Positions are in mm along the needle's axis from the middle of the carburettor's throat. The part guides the fuel needle and closes the fuel chamber round its seat.

It fits a boss that ends at 14.8, with an M5 × 0.5 thread 4 deep, and is sealed there by a 5 × 7.5 × 0.5 washer. The nozzle's head ends at 10.9 and must stay clear.

With the needle shut, its M3 × 0.35 thread lies between 13.7 and 17.7, its groove for a 2.5 × 1 O-ring between 19.4 and 20.7, and its knob starts at 23.4. It must stay airtight to at least 4 turns open. A ratchet spring clasps a 5 mm diameter from 16.8 to 20.8.

Methanol fuel at about 0.1 bar, engine vibration, salt spray. One per engine: 3,000 a year.

Everything here is round about one axis, so the holder is turned from brass C360 hexagon bar and nickel-plated. Bore, inner thread and tube are made from one end, which keeps the needle true to the ratchet's seat.

The hexagon is 8 across flats: a common spanner size, and wide enough to cover the 7.5 washer. It is only 1.4 thick and ends at 16.7, just short of the ratchet's band. The outer thread has a relief so that it pulls up square. The nose ends at 11.6, 0.7 from the nozzle.

Inside, the M3 × 0.35 thread runs up to 18. From there a 4 mm bore takes the O-ring, whose 1 mm section is squeezed into 0.75. The bore ends at 22.7, with a 0.25 chamfer to lead the ring in, so the seal holds for 5 turns and the shut needle's knob still clears by 0.7. That leaves the tube a 0.5 wall.

CAD program (CadQuery, mm):

```python
"""Needle holder. Along z from the middle of the carburettor's throat."""

import math

import cadquery as cq

THREAD_RELIEF = 1.1
LEAD_IN = 0.25
FINE_D = 3
GLAND_D = 4
WASHER_T = 0.5
BOSS_END = 14.8
HOLDER_AF, HEX_CORNERS = 8, 8.6  # for an 8 mm spanner: the first stock hexagon that covers the sealing washer
HEX_START, HEX_END, HOLDER_D, HOLDER_END = BOSS_END + WASHER_T, 16.7, 5, 22.7
HOLDER_THREAD = 5
HOLDER_START = 11.6
HOLDER_GLAND = 18


def turned(profile):
    """A turned shape about z, from its profile of diameters and heights, closed along the axis."""
    points = [(0, profile[0][1]), *[(d / 2, z) for d, z in profile], (0, profile[-1][1])]
    return cq.Workplane("XZ").polyline(points).close().revolve(360, (0, 0), (0, 1))


def threaded(d, root, start, end):
    """Profile of an outside thread: chamfer, crest and relief."""
    return [(root, start), (d, start + (d - root) / 2), (d, end), (root, end), (root, end + THREAD_RELIEF)]


HOLDER_NOSE = threaded(HOLDER_THREAD, 4.3, HOLDER_START, HEX_START - THREAD_RELIEF)
HOLDER_TUBE = [(HEX_CORNERS, HEX_START), (HEX_CORNERS, HEX_END - 0.2), (HOLDER_AF - 0.1, HEX_END), (HOLDER_D, HEX_END),
               (HOLDER_D, HOLDER_END - 0.15), (HOLDER_D - 0.2, HOLDER_END)]

hexagon = cq.Workplane("XY").polygon(6, HOLDER_AF / math.cos(math.pi / 6)).extrude(HOLDER_END)

holder = (
    turned([*HOLDER_NOSE, *HOLDER_TUBE])
    .intersect(hexagon)
    .faces(">Z").workplane(origin=(0, 0, HOLDER_END))
    .cboreHole(FINE_D, GLAND_D, HOLDER_END - HOLDER_GLAND)
    # A chamfer that lets an O-ring into a bore.
    .faces(">Z").edges(cq.selectors.RadiusNthSelector(0)).chamfer(LEAD_IN)
)

result = holder
```
